Upper half of a slide-in drone battery. From the pack's front end, its centreline and the joint with the tray (mm), the tray is 54.6 wide and 127 long with 8 mm corners. The cells stand 24.3 above the joint, 40.5 wide, with a 0.5 sensor on top, and the aircraft's bay leaves 27.8. On each side a one-piece latch moves 1.9 inward: its stem, at most 9.1 wide in the lid's wall and 22 high, is centred 102.5 from the front, and its hook, 3.5 long, starts at 86 and lies 8.5 to 14.5 up. Behind each stem a 5 mm spring, 11.5 up, needs a seat 22.4 from the centreline and pushes with up to 5.4 N. A 12 mm button is centred on the joint at the rear end. The hooks carry the 0.37 kg pack. The case must resist fire and stay shut for life; 20,000 a year.

Lithium cells call for a flame-retardant grade, so the lid is moulded in PC-ABS V0 and welded to a tray of the same plastic, to shut it for good. The weld is ultrasonic, and two flat edges would give the melt no place to start. The tray's edge is flat, so the lid's has a ridge 0.4 mm high with a 60° tip along its middle. The ridge is left out over the middle 21 mm of the front end, where the pack's socket fills a gap in the tray's edge: its top lies only 0.2 mm below the joint, and the ridge would hammer on it. It also stops 0.5 mm short of the latches' slots and of the button, to keep its melt off them. Spread over the edge, the melt lifts the lid by less than 0.1 mm. Walls are 1.3 mm, and the top is 27.5 mm above the joint, just inside the bay.

Each latch has its own box, open at the joint. Its inner wall, about 1.2 mm thick, seats the spring 22.4 mm from the centreline, takes the 5.4 N and keeps the latch off the cells, which pass 0.8 mm away when centred.

The slots for stem and hook are 9.8 and 4.0 mm wide at their foot and also run down to the joint. Button, plate and hook can therefore be one piece that drops in before welding. Two slides in the mould form these slots. They taper to 9.4 and 3.7 mm at the top, where the stem has about 0.14 mm a side. A slot 0.2 mm narrower would leave it only 0.04 mm. The scatter of two mouldings can use that up, and a latch that sticks does not hook. A chamfer on the lower edge of each box leads the lid over the cells, and half of the button's hole is cut in the rear wall.

CAD program (build123d, mm):

```python
"""Battery lid, in the aircraft's coordinates: y runs aft from the pack's front end at -17, z up from the joint at 66."""

import math
from functools import cache
from build123d import *

GAP = 0.1
DRAFT = 0.7
ROOT_R = 0.4
PACK_HALF = 27.3
PACK_FRONT = -17
PACK_REAR = 110
PACK_SEAM = 66
PACK_TOP = 93.5
PACK_WALL = 1.3
LATCH_Y = 85.5
LATCH_Z = 77.5
LATCH_W = 9
STEM_TOP = 88
HOOK_Y = 69
HOOK_LENGTH = 3.5
HOOK_HEIGHT = 6
LATCH_RIB = 22.4
LATCH_TAIL = 101
HOOK_TOP = LATCH_Z + HOOK_HEIGHT / 2
BUTTON_D = 12
RIDGE_HEIGHT = 0.4
RIDGE_LAND = 0.04  # the width of its tip
RIDGE_END = 0.5  # by so much it stops short of the latches' slots and the button
SOCKET_GAP = 21  # where the pack's socket interrupts the tray's front edge
ALONG = {"x": Plane.YZ, "y": Plane.XZ, "z": Plane.XY}  # an outline across x is drawn in (y, z), across y in (x, z)


def tan(degrees):
    return math.tan(math.radians(degrees))


def plane(axis, at):
    return ALONG[axis].offset(-at if axis == "y" else at)


def outline(points, inset=0.0):
    """A closed wire through corners (u, v) or (u, v, radius), drawn inset further in."""
    p, n = [Vector(q[0], q[1]) for q in points], len(points)
    hand = math.copysign(1, sum(p[k - 1].cross(p[k]).Z for k in range(n)))
    corners = []
    for k in range(n):
        a, b = (p[k] - p[k - 1]).normalized(), (p[(k + 1) % n] - p[k]).normalized()
        turn, middle = math.atan2(a.cross(b).Z, a.dot(b)), (a + b).normalized()
        at = p[k] + Vector(-middle.Y, middle.X) * (hand * inset / math.cos(turn / 2))
        r = max(points[k][2] - inset * math.copysign(1, turn * hand), 0.1) if len(points[k]) > 2 and points[k][2] else 0
        leg = r * abs(math.tan(turn / 2))
        corners.append((at - a * leg, at + (b - a).normalized() * (r / math.cos(turn / 2) - r), at + b * leg) if r else (at, None, at))
    edges = []
    for (start, crown, end), following in zip(corners, corners[1:] + corners[:1]):
        edges += [Edge.make_three_point_arc(start, crown, end)] if crown else []
        edges += [Edge.make_line(end, following[0])] if (end - following[0]).length > 1e-6 else []
    return Wire(edges)


def prism(points, a, b, draft=0.0, axis="z", inset=0.0):
    """An outline extruded from a to b along an axis; it narrows toward b by the draft."""
    first = plane(axis, a) * outline(points, inset)
    if not draft:
        return Solid.extrude(Face(first), plane(axis, b).origin - plane(axis, a).origin)
    return Solid.make_loft([first, plane(axis, b) * outline(points, inset + abs(b - a) * tan(draft))], ruled=True)


def rect(u0, u1, v0, v1, r=0.0):
    return [(u0, v0, r), (u1, v0, r), (u1, v1, r), (u0, v1, r)]


def block(x0, x1, y0, y1, z0, z1, r=0.0, draft=0.0):
    return prism(rect(x0, x1, y0, y1, r), z0, z1, draft)


def peg(u, v, a, b, d, draft=0.0, axis="z"):
    """A round boss or hole from a, where it is d across, to b."""
    start, way = plane(axis, a).from_local_coords((u, v)), (plane(axis, b).origin - plane(axis, a).origin).normalized()
    base = Plane(start, Vector(1, 1, 1).cross(way).cross(way), way)
    return Solid.make_cone(d / 2, d / 2 - abs(b - a) * tan(draft), abs(b - a), base) if draft else Solid.make_cylinder(d / 2, abs(b - a), base)


def both(*shapes):
    return [*shapes, *(s.mirror(Plane.YZ) for s in shapes)]


def join(*shapes):
    add(list(shapes))


def cut(*shapes):
    add(list(shapes), mode=Mode.SUBTRACT)


def creases(solid):
    """The edges at which a solid's faces meet at an angle."""
    faces = {}
    for face in solid.faces():
        for edge in face.edges():
            faces.setdefault(edge, []).append(face)
    return ShapeList(e for e, f in faces.items() if len(f) == 2 and f[0].normal_at(e @ 0.5).get_angle(f[1].normal_at(e @ 0.5)) > 20)


def pack_half(end, edge, wall=0.0):
    with BuildPart() as p:
        with BuildSketch(Plane.XY.offset(PACK_SEAM)), Locations((0, (PACK_FRONT + PACK_REAR) / 2)):
            RectangleRounded(2 * (PACK_HALF - wall), PACK_REAR - PACK_FRONT - 2 * wall, 8 - wall)
        extrude(amount=end - PACK_SEAM - math.copysign(wall, end - PACK_SEAM), taper=DRAFT)
        fillet(p.faces().sort_by(Axis.Z)[-1 if end > PACK_SEAM else 0].edges(), edge - wall)
    return p.part.solid()


def button_hole():
    return peg(0, PACK_SEAM, PACK_REAR - 4, PACK_REAR + 1, BUTTON_D + GAP, axis="y")


def latch_slots(grow=0.0):
    spans = (LATCH_Y - LATCH_W / 2 - 0.4, LATCH_Y + LATCH_W / 2 + 0.4, STEM_TOP + 0.15), (HOOK_Y - 0.25, HOOK_Y + HOOK_LENGTH + 0.25, HOOK_TOP + 0.3)
    return both(*(block(24.5, 30, y0 - grow, y1 + grow, PACK_SEAM - 1, top + grow, draft=0.55) for y0, y1, top in spans))


def weld_ridge():
    """The pieces of a ridge of 60 degrees along the middle of the lid's edge, which melts onto the tray."""
    tip, top, middle = PACK_SEAM - RIDGE_HEIGHT, PACK_SEAM + 0.1, PACK_WALL / 2
    edge = rect(-PACK_HALF, PACK_HALF, PACK_FRONT, PACK_REAR, 8)
    gaps = (SOCKET_GAP / 2, PACK_FRONT), (BUTTON_D / 2 + RIDGE_END, PACK_REAR)
    with BuildPart() as p:
        join(prism(edge, tip, top, -30, inset=middle - RIDGE_LAND / 2))
        cut(prism(edge, tip, top, 30, inset=middle + RIDGE_LAND / 2))
        cut(*latch_slots(RIDGE_END), *(block(-half, half, y - 2, y + 2, tip - 1, top + 1) for half, y in gaps))
    return p.part.solids()


@cache
def make_battery_lid():
    with BuildPart() as p:
        join(pack_half(PACK_TOP, 7))
        cut(pack_half(PACK_TOP, 7, PACK_WALL))
        # a box behind each latch seats its spring and guides it
        front, rear = HOOK_Y - 1.25, LATCH_TAIL + 0.25
        join(*both((block(LATCH_RIB - 1.1, PACK_HALF + 2, front - 1, rear + 1, PACK_SEAM, PACK_TOP, 1.2, -0.55) & pack_half(PACK_TOP, 7, PACK_WALL / 2)).solid()))
        fillet([e for e in p.edges(Select.NEW) if e.center().Z > PACK_SEAM + 1], PACK_WALL / 2)
        room = (block(LATCH_RIB - (LATCH_Z - PACK_SEAM) * tan(0.55), PACK_HALF + 2, front, rear, PACK_SEAM, PACK_TOP, draft=0.55) & pack_half(PACK_TOP, 7, PACK_WALL)).solid()
        cut(*both(room.fillet(ROOT_R, [e for e in creases(room) if e.center().Z > PACK_SEAM + 1])))
        cut(*latch_slots())
        cut(*both(prism([(LATCH_RIB - 1.3, PACK_SEAM + 0.9), (LATCH_RIB - 1.3, PACK_SEAM), (LATCH_RIB - 0.7, PACK_SEAM)], HOOK_Y - 4, LATCH_TAIL + 3, axis="y")))  # lead-in beside the cells
        cut(button_hole())
        join(*weld_ridge())
    return p.part


result = make_battery_lid()
```
